A gas stopcock on a surgical port is turned by gloved fingers, a quarter turn between open and shut. You design the wing at the narrow end of its barrel, which also carries that end of the plug.

Measure from the barrel's middle, along the plug's axis. The barrel ends at 7.7 mm, where it is 9.6 mm outside and 7.0 mm in the bore; the bore widens very slightly inward. The plug's shank stops at 4.6 mm. From there a key, 4.4 mm round with two flats 3.2 mm apart, runs to 7.6 mm. The barrel's end has a notch 3 mm deep through its wall, which spans a quarter turn plus 2 mm, from the side away from the hose down to the underside. When the stopcock is open, the wing points along the hose and the key's flats stand square to it; to shut it, the wing turns up.

Turning takes up to 0.05 N m. A user may force the wing against its end positions with 0.45 N m. The housing's wall is 8.4 mm from the axis on the side away from the hose. Yearly need: 20,000.

Finger force sets the length. The outermost hole is 15.6 mm from the axis, and there 0.05 N m takes 3.2 N. The wing ends in a 3 mm radius, its waist gives fingers a hold, and the hub's 5.3 mm radius clears the housing.

I mould it in polycarbonate and bond it onto the plug's key, whose flats set its angle. A journal of 6.85 mm runs in the 7.0 mm bore and stops at the shank.

A lug 2 mm wide runs in the barrel's notch and ends the quarter turn. It is joined to the journal along its whole length, not only to the wing's face. If it takes all of the 0.45 N m, it sees 110 N at 4.1 mm radius, about 0.7 mm from the journal: 77 N mm / 1.79 mm³ = 43 MPa, below the material's yield of about 62.

The wing is 6 mm thick for grip. A hub pocket and three small blind holes core it out from outside, down to a 1.6 mm floor, to limit sinks.

The model, in FreeCAD:

```python
"""Stopcock lever."""

import math
import FreeCAD as App
import Part
from FreeCAD import Vector

DRAFT = 0.6  # degrees, on deep moulded walls
PLAY = 0.2  # between mouldings that move
BOND = 0.1  # on the diameter of a bonded seat
BARREL_D = 9.8
BARREL_L = 15.4
PLUG_D = (7.4, 7)
PLUG_PLAY = 0.15
SHANK_Y = 4.6
LEVER_T, LEVER_HUB_R, LEVER_END_R, LEVER_L, LEVER_WAIST_R = 6, 5.3, 3, 15.6, 20
LEVER_Y = BARREL_L / 2 + PLAY
LEVER_FLOOR = 1.6  # under the holes
LEVER_HOLES = [(6.6, 2.8), (11.1, 2.4), (LEVER_L, 2.8)]  # distance from the hub's axis, and a diameter 0.2 larger than the hole has at its floor
LEVER_BORE, LEVER_KEY, LUG_W, LUG_L = 6.2, (4.4, 3.2), 2, 3  # key (diameter, flats) and stop lug
ALONG_Y = Vector(0, 1, 0)


def lean(height):
    return abs(height) * math.tan(math.radians(DRAFT))


def bore(shape, x, d, mouth_d, mouth, floor, rounding):
    """Cuts a hole of diameter d at its floor, with a rounded mouth."""
    shape = shape.cut(Part.makeCone(d / 2, mouth_d / 2, mouth - floor, Vector(x, floor, 0), ALONG_Y))
    centre = Vector(x, mouth, 0)
    rim = [e for e in shape.Edges if e.CenterOfMass.distanceToPoint(centre) < 0.01]
    return shape.makeFillet(rounding, rim)


def barrel_r(y):
    return (sum(PLUG_D) + (PLUG_D[1] - PLUG_D[0]) * y / (BARREL_L / 2)) / 4


def lever_outline(y, inset):
    """The wing's outline at height y, moved inwards by inset."""
    hub, end = LEVER_HUB_R + LEVER_WAIST_R, LEVER_END_R + LEVER_WAIST_R
    x = (hub**2 - end**2 + LEVER_L**2) / (2 * LEVER_L)
    centre, tip = Vector(-x, y, math.sqrt(hub**2 - x**2)), Vector(-LEVER_L, y, 0)
    hub_r, end_r, waist_r = LEVER_HUB_R - inset, LEVER_END_R - inset, LEVER_WAIST_R + inset
    ax, az = centre.x * hub_r / hub, centre.z * hub_r / hub
    bx, bz = tip.x + (centre.x - tip.x) * end_r / end, centre.z * end_r / end
    waist = centre.z - waist_r
    return Part.Wire([
        Part.Arc(Vector(ax, y, az), Vector(hub_r, y, 0), Vector(ax, y, -az)).toShape(),
        Part.Arc(Vector(ax, y, -az), Vector(-x, y, -waist), Vector(bx, y, -bz)).toShape(),
        Part.Arc(Vector(bx, y, -bz), Vector(-LEVER_L - end_r, y, 0), Vector(bx, y, bz)).toShape(),
        Part.Arc(Vector(bx, y, bz), Vector(-x, y, waist), Vector(ax, y, az)).toShape(),
    ])


def lever():
    """One wing with its three small holes, its journal and its own stop lug."""
    face = LEVER_Y + LEVER_T
    wing = Part.makeLoft([lever_outline(LEVER_Y, 0), lever_outline(face, lean(LEVER_T))], True, True)
    wing = wing.makeFillet(0.7, [e for e in wing.Edges if e.CenterOfMass.y > face - 0.01])
    for far, d in LEVER_HOLES:
        floor = LEVER_Y + LEVER_FLOOR
        wing = bore(wing, -far, d - 0.2, d - 0.2 + 2 * lean(face - floor), face, floor, 0.6)
    r = barrel_r(BARREL_L / 2) - PLUG_PLAY / 2
    journal = Part.Face(Part.makePolygon([
        Vector(0, LEVER_Y, 0),
        Vector(r, LEVER_Y, 0),
        Vector(r - lean(3), SHANK_Y + 0.3, 0),
        Vector(r - 0.3, SHANK_Y, 0),
        Vector(0, SHANK_Y, 0),
        Vector(0, LEVER_Y, 0),
    ])).revolve(Vector(0, 0, 0), ALONG_Y, 360)
    lug_w = LUG_W - 0.04
    lug = Part.makeBox(BARREL_D / 2 - 0.15 - 3, LUG_L, lug_w, Vector(3, LEVER_Y - LUG_L, -lug_w / 2))
    return wing.multiFuse([journal, lug]).removeSplitter()


def flatted_outline(r, flat, y):
    """A round about y with two flats toward x, each at the distance flat from the axis."""
    z = math.sqrt(r**2 - flat**2)
    a, b, c, d = Vector(flat, y, z), Vector(-flat, y, z), Vector(-flat, y, -z), Vector(flat, y, -z)
    return Part.Wire([
        Part.Arc(a, Vector(0, y, r), b).toShape(),
        Part.LineSegment(b, c).toShape(),
        Part.Arc(c, Vector(0, y, -r), d).toShape(),
        Part.LineSegment(d, a).toShape(),
    ])


def flatted(size, start, end, grow=0):
    """A drafted round about y with two flats toward x; size is (diameter, flats) at its start."""
    r, flat, inset = (size[0] + grow) / 2, (size[1] + grow) / 2, lean(end - start)
    return Part.makeLoft([flatted_outline(r, flat, start), flatted_outline(r - inset, flat - inset, end)], True, True)


wing = lever()
wing = wing.cut(flatted(LEVER_KEY, SHANK_Y, LEVER_Y, BOND))
wing = bore(wing, 0, 2 * 2.7, LEVER_BORE, LEVER_Y + LEVER_T, LEVER_Y + LEVER_FLOOR, 0.8)

result = wing
Part.show(result)
```
